Inside each vacuum interrupter one contact stands still. Its stem holds it, carries the current out, and closes the vacuum where it passes the end cap. Heights are from the contact's back.

- Contact: a recess 16 mm in diameter and 3 mm deep in its back
- Cup shield: a 1 mm sheet with a 28 mm hole, its back face at 57 mm
- End cap: a 1 mm sheet with a 36 mm hole, its inner face at 63 mm, its outside backed by cast resin
- Terminal: a flat face at 107 mm, pulled on by a central M12 screw that reaches 27 mm into the stem; the terminal is cast into the same resin

It carries 1250 A continuously and 31.5 kA for 4 s. The moving contact presses on it with 3.1 kN and strikes it 10,000 times. A fixed tube around the contacts leaves 67 mm of free diameter. All joints inside are brazed in vacuum. With three per breaker, we need 4,500 a year.

Current settles the material, and brazing in vacuum settles its grade: oxygen-free copper, Cu-OF or purer, turned from bar. Ordinary Cu-ETP holds oxygen, which would come out as gas in the furnace and spoil the vacuum later. A 28 mm stem has 614 mm², so 1250 A makes 2.0 A/mm². During 31.5 kA for 4 s it warms by roughly 60 K.

Each step in the profile locates one neighbour for the braze. A spigot, 15.95 mm across and 2.9 mm long, centres the contact. The 28 mm stem carries the shield up to a collar 44 mm across and 6 mm thick. The collar's other face stands against the inside of the end cap, so the contact's blow goes through a wide ring of cap into the resin behind it, and not into the braze alone. The 1 mm sheet would yield under 3.1 kN by itself. The stem's end stands against the terminal, which bears its share.

Above the collar the stem is 35.95 mm thick. It fills the cap's hole and gives the terminal a broad face. The M12 thread is 30 mm deep for the screw's 27 mm. It is blind, as a through hole would open the vacuum.

CAD program (CadQuery, mm):

```python
"""Fixed stem."""

import cadquery as cq

RUN = 0.05  # clearance for the braze in shield and cap, off the stem's diameter
PITCH = {3: 0.5, 4: 0.7, 5: 0.8, 6: 1, 8: 1.25, 10: 1.5, 12: 1.75, 16: 2}  # ISO 261, coarse
TAP_RUN_ON = 2  # pitches of tap drill beyond a blind thread
CERAMIC_Z = (335, 485)
CAP_T, CAP_H, CAP_HOLE = 1, 12, 36
BOTTLE_Z = (CERAMIC_Z[0] - CAP_H, CERAMIC_Z[1] + CAP_H)
CONTACT_T = 8
CONTACT_Z = 425
STEM_D = 28
STEM_Z = (300, 540)
END_SHIELD_Z = 489
CUP_SHIELD_T = 1

foot = CONTACT_Z + CONTACT_T
length = STEM_Z[1] - foot
flange_z = (END_SHIELD_Z + CUP_SHIELD_T - foot, BOTTLE_Z[1] - CAP_T - foot)

stem = (
    cq.Workplane("XY", origin=(0, 0, -2.9))
    .circle(15.95 / 2)
    .extrude(2.9)
    .faces(">Z")
    .workplane()
    .circle((STEM_D - RUN) / 2)
    .extrude(flange_z[0])
    .faces(">Z")
    .workplane()
    .circle(44 / 2)
    .extrude(flange_z[1] - flange_z[0])
    .faces(">Z")
    .workplane()
    .circle((CAP_HOLE - RUN) / 2)
    .extrude(length - flange_z[1])
    .faces("<Z or >Z")
    .edges()
    .chamfer(0.5)
)

# A blind tapped hole.
stem = (
    stem.faces(">Z")
    .workplane(origin=(0, 0, length))
    .hole(12, 30)
    .faces(">Z")
    .workplane(origin=(0, 0, length))
    .hole(12 - PITCH[12], 30 + TAP_RUN_ON * PITCH[12])
)

result = stem
```
